Background: a 2.5 kg floor robot runs on two driven wheels with soft tyres. This is the rigid wheel inside the tyre; 100,000 a year. Positions are along the axle from the wheel's middle, minus toward the gearbox.

- A TPE tyre, 65 mm outside and 15 mm wide, is moulded onto it and must not creep off.
- The steel axle's end is 3.6 mm across, from −2.5 to 5.5, with 6 mm of knurl. Behind it a short cone widens the axle to 3.96 mm at −2.9.
- The gearbox has a round nose about 12 mm across that ends at −3.5. Hair must not reach the axle there.
- Screw heads on the gearbox reach −8.2, at 22 mm from the axis. On the other side a wall stands at 9.1.
- Load: 12.4 N down and 0.3 N·m of torque.

Hair winds toward the axle, so the wheel carries a ring that overlaps the gearbox nose by 3.5 mm. A strand would have to turn back on itself to get in. The ring's bore widens from 13.8 mm at the web to 14.0 mm at the mouth, so it comes off its core freely. Tapered the other way, it would lock there by an undercut of 0.1 mm all round.

The wheel is ABS with a 55 mm rim, which leaves 5 mm of tyre. A rib 3 mm wide and 1 mm high runs round the rim and keys the tyre sideways. The mould parts in the middle of that rib, where the tyre hides the line.

The hub is pressed onto the knurl until its face is at −2.5, where the cone begins. A stop on the press must set this depth: the bore's mouth is 3.86 mm across, so the cone alone would let the hub go 0.3 mm too far. 0.3 N·m is 167 N at the shaft's surface, about 2.5 MPa of shear over 6 mm of knurl. The bore is blind, so nothing enters from outside.

A 2 mm web and six 1.4 mm spokes join hub and rim without thick sections that would sink. At 15 mm wide, the wheel ends 0.7 mm short of the screw heads' plane and 1.6 mm short of the wall.

The part in CadQuery (millimetres):

```python
"""Wheel."""

import cadquery as cq

DRAFT = 1
PRESS = 0.04
WHEEL_W = 15
TRACK = 225
RIM_D = 55
CASE_X = 85
AXLE_END_D = 3.6
AXLE = (2.3, 25, 33)


def lathe(*points):
    """The (radius, height) outline turned about z."""
    return cq.Workplane("XZ").polyline(points).close().revolve(360, (0, 0), (0, 1))


WHEEL_AT = TRACK / 2 - CASE_X  # the wheel's middle along the axle

r, w, hub = RIM_D / 2, WHEEL_W / 2, AXLE[1] - WHEEL_AT
wheel = lathe(
    (0, hub), (3.5, hub), (3.6, -1), (6.9, -1), (7, 0.5 - w), (8.2, 0.5 - w), (8.4, -1), (r - 2, -1),
    (r - 1.8, -w), (r - 0.1, -w), (r, -1.5), (r + 1, -1.5), (r + 1, 1.5), (r, 1.5),
    (r - 0.1, w), (r - 1.8, w), (r - 2, 1), (4, 1), (3.8, w), (0, w),
)

# spokes
spoke = (
    cq.Workplane("XY", origin=(0, 0, 0.5))
    .center((3 + r - 1) / 2, 0)
    .rect(r - 1 - 3, 1.4)
    .extrude(w - 1.5 - 0.5, taper=DRAFT)
)
for k in range(6):
    wheel = wheel.union(spoke.rotate((0, 0, 0), (0, 0, 1), 60 * k))

# A press seat without draft, and a lead-in from there to its mouth.
seat_r = (AXLE_END_D - PRESS) / 2
floor = AXLE[2] - WHEEL_AT + 0.3
end = floor - 7.9
wheel = wheel.cut(lathe((0, floor), (seat_r, floor), (seat_r, end), (seat_r + 0.15, hub), (0, hub)))

result = wheel
```
